An air-driven stop sets the position of a stave on a milling machine. It needs a stand on the deck. The datum is the stand's middle at the deck's top; forward is toward the stave.

- Deck: 12 mm steel with two 6.6 mm holes, 30 mm forward and 30 mm back. The screws are M6, put in from below.
- For narrow staves, the stand must also fix in a second place, 10 mm further forward, on the same two holes.
- On top sits a riser block, its underside 80 mm up, held by M6 screws from above at 10 and 40 mm back.
- A support block 44 mm high begins 25 mm to one side and 64 mm forward.
- The stave pushes back with 250 N, 140 mm up.
- 20 a year.

A slice of rectangular steel tube gives two flat, parallel faces at the right height with hardly any work. I saw 46 mm off a 120 x 80 x 6 tube, drill and tap it, and paint it.

The width of 46 mm comes from the neighbour. In the forward place the stand's nose reaches 70 mm, past the start of the support block at 64 mm, so it has to pass beside it. Half of 46 leaves 2 mm.

The lower wall has four M6 threads: a pair at plus and minus 30 mm, and a second pair 10 mm further back. Screwed on by the second pair, the stand sits 10 mm forward. The upper wall has two threads for the riser. The 6 mm wall gives M6 a full diameter of thread.

The push tries to rack the tube: 250 x 80/4 = 5 N m at each corner, or 18 MPa in a wall of 46 x 6 mm. It also acts 60 mm above the tube, and tips the riser with 250 x 60 = 15 N m. Even if one place in the wall took all of both, 20 N m would make 72 MPa, and mild steel yields at 235 MPa.

The model, in CadQuery:

```python
"""Stool. x points forward; the origin is the middle of the tube, 40 mm above the datum at the deck's top."""

import cadquery as cq

w, h, l, t, r = 120, 80, 46, 6, 12
foot_screws = [(-30, 0), (30, 0)]
top_screws = [(-40, 0), (-10, 0)]
forward = 10  # its second place, for staves under 110 wide, brings their edge out from under the clamps

tube = cq.Workplane("XY").box(w, l, h).edges("|Y").fillet(r)
bore = cq.Workplane("XY").box(w - 2 * t, l, h - 2 * t).edges("|Y").fillet(r - t)

foot_holes = (
    cq.Workplane("XY")
    .pushPoints(foot_screws + [(x - forward, y) for x, y in foot_screws])
    .circle(6 / 2)
    .extrude(-h / 2)
)
top_holes = cq.Workplane("XY").pushPoints(top_screws).circle(6 / 2).extrude(h / 2)

result = tube.cut(bore).cut(foot_holes).cut(top_holes)
```
